Job: a mud flap behind the last pair of dual tyres on a 1:50 trailer model. One shape must serve left and right, 20,000 a year.

Measure from a point on the floor midway between its two mounting sockets, in mm.
- Sockets: 1.5 across and 0.9 deep, 4 either side, at height 14.8, in a flat upright panel whose lower edge is at 13.4.
- Tail lamps on that panel begin at height 16.1.
- The tyres span from 5.4 inboard to 6.2 outboard; the trailer's side is 6.5 outboard.
- It stays at least 2 above the floor, since the tail dips when the deck is raised.
- A 3 N knock may strike its lower edge.

Covering the tyres without passing the trailer's side leaves little choice of width: 12.8 mm, even about the middle, so the same flap fits both sides. It hangs from 16 mm, just under the lamps, down to 3.6 mm.

Black ABS needs no paint. The flap is moulded flat and parted on its front face, with two 1.35 mm pegs, 0.8 mm long, on the panel side. They place it and leave room for glue. A raised strip with four bolt heads along the top imitates a clamp bar and draws with the other mould half.

The sheet is 0.95 mm thick. A forward knock of 3 N at the lower edge bends it over the panel's edge, 9.8 mm higher: 29 N mm, or about 15 MPa, well within what ABS stands briefly. It also pries the flap's top away from the panel, where only the glue holds it. A knock from the front peels at the glue from below. Both are to be tested.

The model, in OpenSCAD:

```openscad
// Trailer flap.

$fn = 96;

GLUE = 0.15;
SOCKET = 1.5;
PEG = SOCKET - GLUE;
FLAP_PEG_Z = 14.8;
FLAP_PEGS = [-4, 4];
eps = 0.01;

module flap() {
    translate([0, 0, 9.8])
        rotate([90, 0, 90])
            linear_extrude(0.95)
                offset(r = 0.3)
                    offset(delta = -0.3)
                        square([12.8, 12.4], center = true);
}

module strip() {
    translate([0.9, -12.2 / 2, 15.2 - 1.2 / 2])
        cube([0.3, 12.2, 1.2]);
}

module rods() {
    for (y = [-4.5, -1.5, 1.5, 4.5])
        translate([1, y, 15.2])
            rotate([0, 90, 0])
                cylinder(d = 0.7, h = 0.4);
}

module pegs() {
    for (y = FLAP_PEGS)
        translate([-0.8, y, FLAP_PEG_Z])
            rotate([0, 90, 0])
                cylinder(d = PEG, h = 0.8 + eps);
}

union() {
    flap();
    strip();
    rods();
    pegs();
}
```
